A small walking robot has twelve alike leg joints, and each needs a body that holds motor, gears and output bearing on one axis; 1,800 are needed a year, for dry rooms. Measured from the joint's centre, positive toward the output, it takes a 44 mm stator from −10.5 to −0.5 mm with windings 1.5 mm longer at each end, two 5 × 9 × 3 mm rotor bearings from −3 to 3, a 38 mm ring gear from 3 to 17.3 and a 41 mm output bearing from 17.5 to 22.5, where a front cover follows. Half-round lugs 2.5 mm wide and 1 mm proud key the stator (one) and, against 18 Nm, the ring gear (four, 11 mm long); at −14.5 mm lie a driver board and a lid with a 47.6 mm square skirt, and brackets screw to all four flanks, 25 mm from the axis, by M3 at ±16 mm across and ±10 mm along.

The body is a 50 mm square block, 37 mm long, milled from 6061. A 2 mm bulkhead parts motor from gears, and a 12 mm hub on it holds both rotor bearings. The gear side is cut in one set-up, so the seats for output bearing, ring gear and rotor bearings run true to each other.

The ring gear is pressed in, but a press fit in aluminium loosens when hot, so its lugs sit in drilled flutes. At 18 Nm each lug bears 18 / (4 × 0.0195) = 230 N, or about 21 MPa on 11 × 1 mm.

The flats leave 3 mm of wall round the stator. The M3 flank holes lie toward the corners, where there is depth for 6 mm of blind thread. The last 1.4 mm at the motor end is reduced to 47.5 mm square, which centres the lid with 0.05 mm of play a side.

The model, in CadQuery:

```python
"""Leg housing."""

import math
import cadquery as cq

FRONT_COVER, ROLLER_WIDTH, GEAR_FLOOR, MOTOR_TOP, COIL_END = 2.5, 5, 3, 1, 1.5
HUB_D = 12
HUB_END = -3.8
ROTOR_BEARING = (5, 9, 3)  # MR95ZZ; the pair is bonded under a light axial preload
BOARD = 1.6
BOARD_GAP = 2.5
LID_SKIRT = 1.2
LID_LAP, LUG, LUG_PROUD, LUG_ANGLE, LUG_FOOT = 1.2, 2.5, 1, 20, 1.5  # skirt over the housing's pilot; half-round lugs that key ring gear and stator
LID_PLAY = 0.05
PRESS = 0.03
BOND = 0.02
LEAD_IN = 0.3

WIDTH = 50  # across the flats
FACE = 26  # centre to output face
CORNER = 5
LID_PITCH = 20.5  # corner screws from the axis
LID_SCREW = (2.5, 16)  # diameter, length
BOARD_SCREW = (12.5, 21)  # one of the driver's own two
SCREW = 3  # in flanks and output
ACROSS = 16  # flank holes from the middle
ALONG = 10
THREAD = 6  # their depth
ROLLER = 41  # outside of the crossed-roller bearing
RING = 38  # outside of the ring gear
STATOR = 44
STACK = 10

HALF = WIDTH / 2
REAR = 1 - FACE
CASE_TOP = FACE - 1 - FRONT_COVER
STACK_END = MOTOR_TOP - COIL_END - STACK
CASE_END = STACK_END - COIL_END - BOARD_GAP

PITCH = {2: 0.4, 2.5: 0.45, 3: 0.5}
TAP_RUN_OUT, DRILL_POINT = 1.6, 0.19  # pitches of drilled hole under a blind thread; diameters of cone on a drill


def square(z0, z1, less=0):
    side = WIDTH - 2 * less
    return (
        cq.Workplane("XY", origin=(0, 0, z0))
        .rect(side, side)
        .extrude(z1 - z0)
        .edges("|Z")
        .fillet(CORNER - less)
    )


def disc(d, z0, z1):
    return cq.Workplane("XY", origin=(0, 0, z0)).circle(d / 2).extrude(z1 - z0)


def turned(profile):
    """A body of revolution about z through (radius, z) corners."""
    return cq.Workplane("XZ").polyline(profile).close().revolve(360, (0, 0, 0), (0, 1, 0))


def bearing_seat(d, mouth, floor):
    inward = math.copysign(LEAD_IN, floor - mouth)
    return turned([(0, mouth), (d / 2 + LEAD_IN, mouth), (d / 2, mouth + inward), (d / 2, floor), (0, floor)])


def flute(radius, angle, mouth, depth):
    """A drilled hole parallel to z; a negative depth goes down."""
    r = LUG / 2
    end = mouth + depth
    tip = end + math.copysign(0.9 * DRILL_POINT * LUG, depth)
    a = math.radians(angle)
    profile = [(0, mouth), (r, mouth), (r, end), (r / 10, tip), (0, tip)]
    return turned(profile).translate((radius * math.cos(a), radius * math.sin(a), 0))


def thread_depth(d, length, grip):
    return round(length - grip + TAP_RUN_OUT * PITCH[d], 1)


def tapped(places, d, depth):
    """Blind threads at the places; a negative depth goes against the workplane's normal."""
    run_out = math.copysign(TAP_RUN_OUT * PITCH[d], depth)
    thread = places.circle(d / 2).extrude(depth, combine=False)
    drill = places.circle((d - PITCH[d]) / 2).extrude(depth + run_out, combine=False)
    return thread.union(drill)


# a square pilot centres the lid
housing = square(CASE_END + LID_LAP + 0.2, CASE_TOP).union(square(CASE_END, CASE_TOP, LID_SKIRT + LID_PLAY))

housing = (
    housing
    .cut(bearing_seat(STATOR + BOND, CASE_END, MOTOR_TOP - COIL_END))
    .cut(disc(STATOR - 1.6, MOTOR_TOP - COIL_END, MOTOR_TOP))
    .union(disc(HUB_D, HUB_END, MOTOR_TOP))
    .cut(bearing_seat(ROLLER + BOND, CASE_TOP, CASE_TOP - ROLLER_WIDTH))
    .cut(bearing_seat(RING - PRESS, CASE_TOP - ROLLER_WIDTH, GEAR_FLOOR))
    .cut(bearing_seat(ROTOR_BEARING[1] + BOND, GEAR_FLOOR, GEAR_FLOOR - 2 * ROTOR_BEARING[2]))
    .cut(disc(ROTOR_BEARING[1] - 1.2, HUB_END, GEAR_FLOOR))
)

flank = tapped(
    cq.Workplane("YZ", origin=(HALF, 0, 0)).rarray(2 * ACROSS, 2 * ALONG, 2, 2),
    SCREW,
    -THREAD,
)
for turn in range(0, 360, 90):
    housing = housing.cut(flank.rotate((0, 0, 0), (0, 0, 1), turn))

for turn in range(0, 360, 90):
    housing = housing.cut(
        flute((RING - LUG) / 2 + LUG_PROUD, LUG_ANGLE + turn, CASE_TOP, -(CASE_TOP - GEAR_FLOOR - LUG_FOOT + 0.5))
    )
housing = housing.cut(
    flute((STATOR - LUG) / 2 + LUG_PROUD, LUG_ANGLE, CASE_END, MOTOR_TOP - COIL_END - CASE_END + 0.3)
)

top = cq.Workplane("XY", origin=(0, 0, CASE_TOP))
bottom = cq.Workplane("XY", origin=(0, 0, CASE_END))
x, y = BOARD_SCREW

front_holes = tapped(
    top.rarray(2 * LID_PITCH, 2 * LID_PITCH, 2, 2),
    LID_SCREW[0],
    -thread_depth(LID_SCREW[0], 6, FRONT_COVER),
)
lid_holes = tapped(
    bottom.rarray(2 * LID_PITCH, 2 * LID_PITCH, 2, 2),
    LID_SCREW[0],
    thread_depth(*LID_SCREW, CASE_END - REAR),
)
board_holes = tapped(bottom.pushPoints([(x, -y), (-x, y)]), 2, thread_depth(2, 5, BOARD))

result = housing.cut(front_holes).cut(lid_holes).cut(board_holes)
```
